This slab is the frame of an XY air bearing stage, and its top is the bearing way. Datum: centre of the slab, x right, y rearward.

Pads on 10 µm films carry 67 kg over x ±370, y −493 to 307. Two rails, 50 wide, stand at x ±425 from y −510; the right one ends at y 470.

Threaded inserts are bonded in, just below the surface:
- 19.8 × 32, top: x −425, seven from y −495 at 134 pitch; x 425, y −495, −375, −255, 355, 405, 455.
- 24.8 × 40, top: (±148, 478). Underneath: (±270, −310) and (0, 310) for isolators, (±400, ±430) for lifting 700 kg.
- 11.8 × 22, right flank, at x 480: 44 above the underside at y −310, −60, 190, 440; 98 above it at y −145, 5.

Thickness at most 210, depth at most 1250. Room at 20 ±1 °C. 40 a year.

A 10 µm film needs a way that is flat to a few microns and stays so. Granite can be lapped that flat, doesn't rust and grows only about 6 µm/m per kelvin. The block is sawn, diamond-milled on six sides, core-drilled and lapped on top.

It measures 960 × 1110 × 175 mm. The width puts the right flank at x 480 and leaves 30 mm of stone outside each rail. The depth leaves 45 mm in front of the rails. At 2.9 kg/dm³ it weighs about 540 kg.

Granite holds no useful thread, hence the inserts. Their holes are 20, 25 and 12 mm across, 0.2 mm more than the inserts, for epoxy. They are 0.5 mm deeper than the inserts, so that no steel stands proud of the lapped face. Between the levels of the deepest holes from above and below, 94 mm of the thickness stays whole, but for the short holes in the right flank. All outer edges have a 2 mm bevel against chipping.

The part in FreeCAD (millimetres):

```python
"""Base."""

import FreeCAD as App
import Part
from FreeCAD import Vector

UP = Vector(0, 0, 1)
DOWN = Vector(0, 0, -1)
LEFT = Vector(-1, 0, 0)
BOTH = (-1, 1)
BASE_W, BASE_D, BASE_T, BASE_BEVEL = 960, 1110, 175, 2
INSERT_SUNK = 0.5
RAIL_INSERT, MOUNT_INSERT, TRAY_INSERT = (20, 32, 10), (25, 40, 12), (12, 22, 6)  # hole, length, thread
TOP_INSERTS = [(side * 148, 478) for side in BOTH]  # for the transport locks, never for lifting
SUPPORTS = [(-270, -310), (270, -310), (0, 310)]  # three isolator points underneath
LIFT_POINTS = [(i * 400, j * 430) for i in BOTH for j in BOTH]  # underneath: the crate's two lifting bars bolt on here, and take the slings beyond the slab's ends
RAIL_IN = 400
RAIL_W = 50
RAIL_X = RAIL_IN + RAIL_W / 2
RAIL_BOLTS = {-1: [-495 + 134 * k for k in range(7)], 1: [-495, -375, -255, 355, 405, 455]}
SIDE_TRAY_SCREWS, SIDE_TRAY_SCREW_Z = (-310, -60, 190, 440), 44
RECEIVER_Y = -70
RECEIVER_FEET = (-75, 75)
RECEIVER_SCREW_Z = 98

SIDE_TRAY_HOLES = [(BASE_W / 2, y, SIDE_TRAY_SCREW_Z) for y in SIDE_TRAY_SCREWS]
RECEIVER_HOLES = [(BASE_W / 2, RECEIVER_Y + y, RECEIVER_SCREW_Z) for y in RECEIVER_FEET]
INSERT_HOLES = {
    RAIL_INSERT: [((side * RAIL_X, y, BASE_T), DOWN) for side in BOTH for y in RAIL_BOLTS[side]],
    MOUNT_INSERT: [*[((x, y, BASE_T), DOWN) for x, y in TOP_INSERTS], *[((x, y, 0), UP) for x, y in SUPPORTS + LIFT_POINTS]],
    TRAY_INSERT: [(mouth, LEFT) for mouth in SIDE_TRAY_HOLES + RECEIVER_HOLES],
}

base = Part.makeBox(BASE_W, BASE_D, BASE_T, Vector(-BASE_W / 2, -BASE_D / 2, 0))
base = base.makeChamfer(BASE_BEVEL, base.Edges)
for (hole, length, size), places in INSERT_HOLES.items():
    for mouth, way in places:
        base = base.cut(Part.makeCylinder(hole / 2, length + INSERT_SUNK, Vector(*mouth), way))

result = base
Part.show(result)
```
